A levelling rod in a robot is a carbon tube with a ball-jointed rod end at each end. Design the piece that connects tube and rod end.

- Tube: 20 mm outside, 16 mm inside. Both ends get closed, one after the other.
- Rod end: M8 female thread, 16 mm deep, with its mouth 8 mm from the tube's end. A locknut 4 mm thick sits between.
- The rod's length must be adjustable by turning it, so 240 a year are right-handed and another 240 have a left-hand thread.
- Load: about 1 kN, pulling and pushing, with no bending.
- Environment: a dry packing hall.

A thread can't be cut in a thin carbon tube, so the insert brings its own stud and is bonded in. It is turned from 420 stainless steel and passivated.

The plug is 15.8 mm across and 35 mm long, with 0.1 mm of adhesive all round. At 1 kN the bond sees about 0.6 MPa. A 20 mm collar, 2 mm thick, stops on the tube's end and sets the depth.

The M8 stud is 19 mm long. After the locknut and a 2 mm gap it still reaches 13 mm into the rod end, and both the gap and the rest of the thread leave room to adjust. A relief of 6.2 mm lets the thread run out before the collar; 1 kN gives about 40 MPa there.

A 2.5 mm hole runs through the whole insert, so air escapes when the second end is pushed in. The plug is bored to 10 mm to save mass.

CAD program (FreeCAD, mm):

```python
"""Rod insert. Bonded into a levelling rod, which vents through it; its stud is threaded right-hand or left-hand.
z = 0 is the collar's outer face, 2 mm outside the tube's end, and z points into the tube."""

import FreeCAD as App
import Part
from FreeCAD import Vector

LEAD = 0.5  # lead-in chamfers
GLUE_GAP = 0.2  # on diameter
ROD_D = 20
ROD_BORE = 16
ROD_PLUG_L = 35
INSERT_STUD = 19
INSERT_COLLAR_T = 2
INSERT_RELIEF = (6.2, 2)
INSERT_HOLLOW, INSERT_VENT_D = (10, 30), 2.5


def turned(*corners):
    """A lathe section about z through corners (diameter, z), or (diameter, z, chamfer)."""
    points = [Vector(c[0] / 2, 0, c[1]) for c in corners]
    outline = []
    for i, c in enumerate(corners):
        p = points[i]
        if len(c) == 3:
            for q in (points[i - 1], points[(i + 1) % len(points)]):
                outline.append(p + (q - p).normalize() * c[2])
        else:
            outline.append(p)
    return Part.Face(Part.makePolygon(outline + outline[:1]))


def hole(shape, point, out, diameter, depth):
    """A hole from a face that looks along out."""
    return shape.cut(Part.makeCylinder(diameter / 2, depth, point, -out))


Z = Vector(0, 0, 1)

plug, (root, relief) = ROD_BORE - GLUE_GAP, INSERT_RELIEF
section = turned((0, -INSERT_STUD), (8, -INSERT_STUD, 0.8), (8, -relief), (root, -relief), (root, 0), (ROD_D, 0), (ROD_D, INSERT_COLLAR_T), (plug, INSERT_COLLAR_T),
                 (plug, INSERT_COLLAR_T + ROD_PLUG_L, LEAD), (0, INSERT_COLLAR_T + ROD_PLUG_L))
rod_insert = section.revolve(Vector(0, 0, 0), Z, 360)
rod_insert = hole(rod_insert, Vector(0, 0, INSERT_COLLAR_T + ROD_PLUG_L), Z, *INSERT_HOLLOW)
rod_insert = hole(rod_insert, Vector(0, 0, -INSERT_STUD), -Z, INSERT_VENT_D, INSERT_STUD + ROD_PLUG_L)

result = rod_insert
Part.show(result)
```
